We need a shaft that couples a drill's spindle to an extruder screw and passes the screw's thrust to a bearing. Zero is the spindle's shoulder; all positions run forward from it.

The spindle has a nose 15 mm long with a right-hand 1/2-20 UNF thread, and turns clockwise seen from behind. A radial bearing 20 x 32 x 7 sits from 2 to 9 mm. A thrust bearing with a 20 mm bore sits from 14 to 24 mm, and its front washer takes the load. Up to 28.5 mm the room is 34 mm across. A 22 x 32 x 7 seal follows from 29 to 36 mm, with its lip near 31 mm; beyond it the housing's bore is 23 mm.

The screw's shank is 12 mm across and 17 mm long, with a 4 x 4 x 14 key. Its collar, 20 mm across, bears on the shaft at 43 mm.

Torque is 13 N m, 20 at peak, and thrust 2 kN. The shaft must come off the spindle with a spanner. Yearly need: 2,000.

Thrust must reach the bearing without loading the spindle. So the screw's collar bears on the shaft's front face, and a flange 32 mm across and 3.5 mm thick passes the 2 kN to the thrust washer. The hub is 17.5 mm deep for a 17 mm shank, which therefore never bottoms.

At 20 N m the key carries 20 / 0.006 = 3.3 kN on about 10 x 1.5 mm, or 220 MPa. That would bring mild steel close to yield, so the shaft is 42CrMo4. It is turned, and ground on the 20 mm bearing seat and the 22 mm seal track.

The UNF thread is 18 mm deep, so the shaft seats on the spindle's shoulder before the thread ends. Working torque tightens it.

Two flats 19 mm apart take the spanner. They run out ahead of the seal's lip and lie a quarter turn from the keyway, where 3.2 mm of wall remains; under a flat it would be 1.7 mm. A 16 mm relief behind the hub takes the broach's chips.

The part in CadQuery (millimetres):

```python
"""Drive shaft. x runs forward along its axis; the spindle's shoulder, zero in the brief, lies at x = 41."""

import cadquery as cq

SPINDLE_NOSE_X = 41
SPINDLE_THREAD = 12.7
SPINDLE_THREAD_L = 15
BEARINGS = {"607": (7, 19, 6, 10.8), "608": (8, 22, 7, 12.5), "626": (6, 19, 6, 9.5), "696": (6, 15, 5, 8.9), "698": (8, 19, 6, 11.5),
            "6003": (17, 35, 10, 22.8), "6804": (20, 32, 7, 23.8)}
RING_PRESS = 0.008
KEYS = {8: (2, 1.2, 1), 12: (4, 2.5, 1.8), 14: (5, 3, 2.3)}  # DIN 6885 by shaft: width, depth in the shaft, in the hub
UNDERCUT_W = 1
UNDERCUT_DEEP = 0.2
THRUST_X = 55
THRUST_H = 10
SCREW_SEAT_X = 84
SHANK_D = 12
SHANK_L = 17
DRIVE_FLATS, DRIVE_FLATS_X, DRIVE_FLATS_R = 19, 78, 5  # for a spanner; they run out gently before the seal's track
SHAFT_SEAL = (22, 32, 7)  # DIN 3760: shaft, seat, width
RELIEF_W = 3


def land(start, end, d, rear=0, front=0):
    """Corners of a round from start to end, with a chamfer of that size at its rear and front."""
    return [(start, d - 2 * rear)] * bool(rear) + [(start + abs(rear), d), (end - abs(front), d)] + [(end, d - 2 * front)] * bool(front)


def bored(start, end, d, rear=0, front=0):
    """Corners of a bore, with a lead-in of that size at its rear and front."""
    return land(start, end, d, -rear, -front)


def journal(shoulder, end, d, lead=0.5):
    """Corners of a ground seat, undercut at its shoulder."""
    return land(shoulder, shoulder + UNDERCUT_W, d - 2 * UNDERCUT_DEEP) + land(shoulder + UNDERCUT_W, end, d, front=lead)


def turned(outside, inside):
    """Revolves what lies between two contours, both listed along x."""
    profile = [(x, d / 2) for x, d in [*outside, *inside[::-1]]]
    return cq.Workplane("XZ").polyline(profile).close().revolve(360, (0, 0, 0), (1, 0, 0))


def keyway(span, shaft):
    """A hub's keyway, DIN 6885, toward +y."""
    width, _, deep = KEYS[shaft]
    return cq.Workplane("XY").box(span[1] - span[0], shaft / 2 + deep, width, centered=(False, False, True)).translate((span[0], 0, 0))


DRIVE_FLANGE_X, HUB_FLOOR_X, DRIVE_THREAD_L = (THRUST_X + THRUST_H, THRUST_X + THRUST_H + 3.5), SCREW_SEAT_X - SHANK_L - 0.5, SPINDLE_THREAD_L + 3
DRIVE_SEATS = ((DRIVE_FLANGE_X[0], SPINDLE_NOSE_X, BEARINGS["6804"][0] + 1.5 * RING_PRESS), (DRIVE_FLANGE_X[1], SCREW_SEAT_X, SHAFT_SEAL[0]))
DRIVE_OUTSIDE = land(SPINDLE_NOSE_X, DRIVE_FLANGE_X[0], DRIVE_SEATS[0][2], rear=0.5) + land(*DRIVE_FLANGE_X, 32, 0.3, 0.3) + journal(*DRIVE_SEATS[1], lead=1)
DRIVE_CORE_D = 11.5
DRIVE_HUB = bored(HUB_FLOOR_X - RELIEF_W, HUB_FLOOR_X, 16) + bored(HUB_FLOOR_X, SCREW_SEAT_X, SHANK_D, front=0.5)  # keyed hub 12, with room for the broach's chips

thread_end = SPINDLE_NOSE_X + DRIVE_THREAD_L
shaft = turned(DRIVE_OUTSIDE, bored(SPINDLE_NOSE_X, thread_end, SPINDLE_THREAD, rear=0.4) + bored(thread_end, DRIVE_HUB[0][0], DRIVE_CORE_D) + DRIVE_HUB)
shaft = shaft.cut(keyway((HUB_FLOOR_X - 1, SCREW_SEAT_X), SHANK_D))

flat_start, flat_end = DRIVE_FLATS_X - DRIVE_FLATS_R, SCREW_SEAT_X + 2 * DRIVE_FLATS_R
flat = cq.Workplane("XY").box(flat_end - flat_start, 2 * DRIVE_FLATS, DRIVE_FLATS).edges("|Y").fillet(DRIVE_FLATS_R)
for side in (-1, 1):
    shaft = shaft.cut(flat.translate(((flat_start + flat_end) / 2, 0, side * DRIVE_FLATS)))

result = shaft
```
